Two of these hold a drone's camera, one each side: the left one carries the pitch motor, the right one an idle axle. Positions are from the pitch axis on the inner face; x runs aft.

- Motor and axle have the same face: a pilot 7.97 mm wide and 1 mm high, and three M1.6 threads on a 7 mm radius, one of them straight ahead. The motor is 20 mm across and 8 mm long. The axle also has a 2 mm pin end, 7 mm straight above the axis.
- Leads come through the yoke at x = 27.5, run forward outside, and enter the motor at its centre and at x = 7.
- Yoke: an end face 13 mm high from x = 25.5 to 33, with M1.6 threads at x = 27.5 and 2 mm dowels at x = 30.9, all 3.7 mm above and below.
- An outer cover has two 1.7 mm pegs at x = 17, 3.2 mm above and below.
- The camera's side is 9 mm inboard; a round pad on it, 20 mm across, stands 1 mm proud and meets the motor.
- 12,000 a year.

Both sides meet the same pattern, so one symmetrical blank, drilled the same way, serves left and right. It is die cast in A380: a 1.3 mm plate shaped like a keyhole, with a 26.6 mm round end for the motor and a leg to the yoke.

A rim round the motor reaches 7.3 mm inboard and stops 1.7 mm short of the camera's side. It shields the motor and stiffens the disc. Two ribs, 3 mm high, run on from it along the leg up to the yoke.

The motor's pilot sits in a reamed 8 mm hole. At the yoke one dowel fits a 2.02 mm hole and fixes the position. The other stands in a slot 2.4 mm long that points at the first, so it only stops rotation, and small errors in the dowels' spacing can't jam the joint.

A 5.4 x 3.4 mm window, the pilot hole and a 3 mm hole pass the leads. A 2.2 mm hole takes the axle's pin end.

The part in build123d (millimetres):

```python
"""Pitch arm. One dowel locates the cheek; the other stands in a slot and only clocks it.

y points up on the left arm, and down on the right one, which is the same part turned over.
"""

import math
from build123d import *

DRAFT = 1
PIN_DRAFT = 0.6
PITCH_Y = -117.5
PITCH_FACE = 23.5
GIMBAL_MOTOR_D, GIMBAL_MOTOR_H, GIMBAL_SCREW_R = 20, 8, 7
FLOOR = 1.3
FINE_CLEAR = 1.8
CABLE_WAY = 3.4
PILOT_BORE = 8
LEAD_HOLE = 3
CAST_OUT, CAST_IN = 2, 4  # draft of the die castings
YOKE_FRONT = -92
YOKE_HALF = 6.5
YOKE_SCREW_Y = -90
YOKE_DOWEL_Y = -86.6
YOKE_SCREW_Z = 3.7
DOWEL_SLOT = (2.02, 2.4, 0.6)
PITCH_R = 13.3
PITCH_RIM = 24.2
CHEEK_END = -84.6
FORK_X = PITCH_FACE + GIMBAL_MOTOR_H
STOP_PIN = (2, 8)


def tan(degrees):
    return math.tan(math.radians(degrees))


def outline(points, inset=0):
    """The face inside a polygon with rounded corners, drawn in by inset."""
    spots = [Vector(*p[:2]) for p in points]
    hand = math.copysign(1, sum(a.cross(b).Z for a, b in zip(spots, spots[1:] + spots[:1])))
    corners = []
    for k, spot in enumerate(spots):
        a, b = (spot - spots[k - 1]).normalized(), (spots[(k + 1) % len(spots)] - spot).normalized()
        spot += Vector(0, 0, hand).cross(a + b) * (inset / (1 + a.dot(b)))
        radius = max(points[k][2] - inset * math.copysign(1, hand * a.cross(b).Z), 0.3) if len(points[k]) > 2 else 0
        reach = radius * abs(a.cross(b).Z) / (1 + a.dot(b))
        corners.append((spot - a * reach, a, spot + b * reach))
    edges = []
    for (start, way, end), following in zip(corners, corners[1:] + corners[:1]):
        if (end - start).length > 1e-6:
            edges.append(Edge.make_tangent_arc(start, way, end))
        if (following[0] - end).length > 1e-6:
            edges.append(Edge.make_line(end, following[0]))
    return Face(Wire(edges))


def oblong(size, radius, at=(0, 0)):
    return [(at[0] + i * size[0] / 2, at[1] + j * size[1] / 2, radius) for i, j in ((-1, -1), (1, -1), (1, 1), (-1, 1))]


def drafted(points, root, tip, draft=DRAFT, inset=0, true_at=None):
    """An outline drawn along z from root to tip, narrowing by its draft; it has its size at the root, or at true_at."""
    face = outline(points, inset - (0 if true_at is None else abs(true_at - root) * tan(draft)))
    if not draft:
        return Pos(0, 0, root) * Solid.extrude(face, (0, 0, tip - root))
    solid = Solid.extrude_taper(face if face.normal_at().Z > 0 else -face, (0, 0, abs(tip - root)), draft)
    return Pos(0, 0, root) * (solid if solid.center().Z * (tip - root) > 0 else solid.mirror(Plane.XY))


def peg(at, root, tip, d, draft=PIN_DRAFT):
    """A boss, or the pin that cores a hole: d across at its tip."""
    plane, height = Plane((*at[:2], root), z_dir=(0, 0, tip - root)), abs(tip - root)
    return Solid.make_cone(d / 2 + height * tan(draft), d / 2, height, plane) if draft else Solid.make_cylinder(d / 2, height, plane)


def blunt(tool, end, radius=0.5):
    """A pocket's tool with a radius round its lower (0) or upper (-1) end."""
    return tool.fillet(radius, tool.faces().sort_by(Axis.Z)[end].edges())


def ring(radius, count, start=0):
    return [(radius * math.cos(a := math.radians(start + 360 * k / count)), radius * math.sin(a)) for k in range(count)]


PITCH_SCREWS = ring(GIMBAL_SCREW_R, 3, 180)


def drilled(casting, holes):
    """holes: (plane on the face that the drill meets, places, diameter, depth)."""
    with BuildPart() as part:
        add(casting)
        for plane, spots, d, depth in holes:
            with BuildSketch(plane):
                with Locations(*spots):
                    Circle(d / 2)
            extrude(amount=-depth, mode=Mode.SUBTRACT)
    return part.part


def keyhole(end, inset=0):
    """A fork's cheek from the side: x runs aft from the pitch axis."""
    length = end - PITCH_Y
    with BuildSketch(mode=Mode.PRIVATE) as sketch:
        Circle(PITCH_R - inset)
        add(outline([(0, -YOKE_HALF - 0.9), (length, -YOKE_HALF, 2), (length, YOKE_HALF, 2), (0, YOKE_HALF + 0.9)], inset))
        fillet([v for v in sketch.vertices() if 5 < v.X < PITCH_R], 1.5)
    return sketch.face()


CHEEK_SCREWS, CHEEK_DOWELS = ([(y - PITCH_Y, side * YOKE_SCREW_Z) for side in (1, -1)] for y in (YOKE_SCREW_Y, YOKE_DOWEL_Y))
CHEEK_PEGS = [(17, 3.2), (17, -3.2)]
CHEEK_HOLES = [(Plane.XY.offset(FLOOR), spots, d, FLOOR + 0.3) for spots, d in ((PITCH_SCREWS + CHEEK_SCREWS + CHEEK_PEGS + CHEEK_DOWELS[1:], FINE_CLEAR), ([(GIMBAL_SCREW_R, 0)], LEAD_HOLE), ([(0, -GIMBAL_SCREW_R)], STOP_PIN[0] + 0.2))]
CHEEK_BORES = [(Plane.XY.offset(FLOOR), spots, d, FLOOR + 1) for spots, d in (([(0, 0)], PILOT_BORE), (CHEEK_DOWELS[:1], DOWEL_SLOT[0]))]


def pitch_arm_casting():
    """Built along the pitch axis: z points outward from the stator's face. One casting serves both sides."""
    with BuildPart() as arm:
        extrude(keyhole(CHEEK_END), FLOOR, dir=(0, 0, 1))
        add(peg((0, 0), 0, PITCH_RIM - FORK_X, 2 * PITCH_R - 0.8, CAST_OUT))
        add([drafted([(9, side * 5.3), (YOKE_FRONT - PITCH_Y - 0.3, side * 4.9), (YOKE_FRONT - PITCH_Y - 0.3, side * 6.6), (9, side * 7)], 0, -3, 4) for side in (1, -1)])
        add(blunt(peg((0, 0), -9, 0, GIMBAL_MOTOR_D + 1.2, CAST_IN), -1), mode=Mode.SUBTRACT)
        add(drafted(oblong((5.4, CABLE_WAY), 1.5, (YOKE_SCREW_Y - PITCH_Y, 0)), FLOOR + 0.2, -0.2, CAST_IN, 0, 0), mode=Mode.SUBTRACT)
    return arm.part


with BuildPart() as arm:
    add(drilled(pitch_arm_casting(), CHEEK_HOLES + CHEEK_BORES))
    with BuildSketch():
        with Locations(CHEEK_DOWELS[1]):
            RectangleRounded(*DOWEL_SLOT)
    extrude(amount=FLOOR, mode=Mode.SUBTRACT)

result = arm.part
```
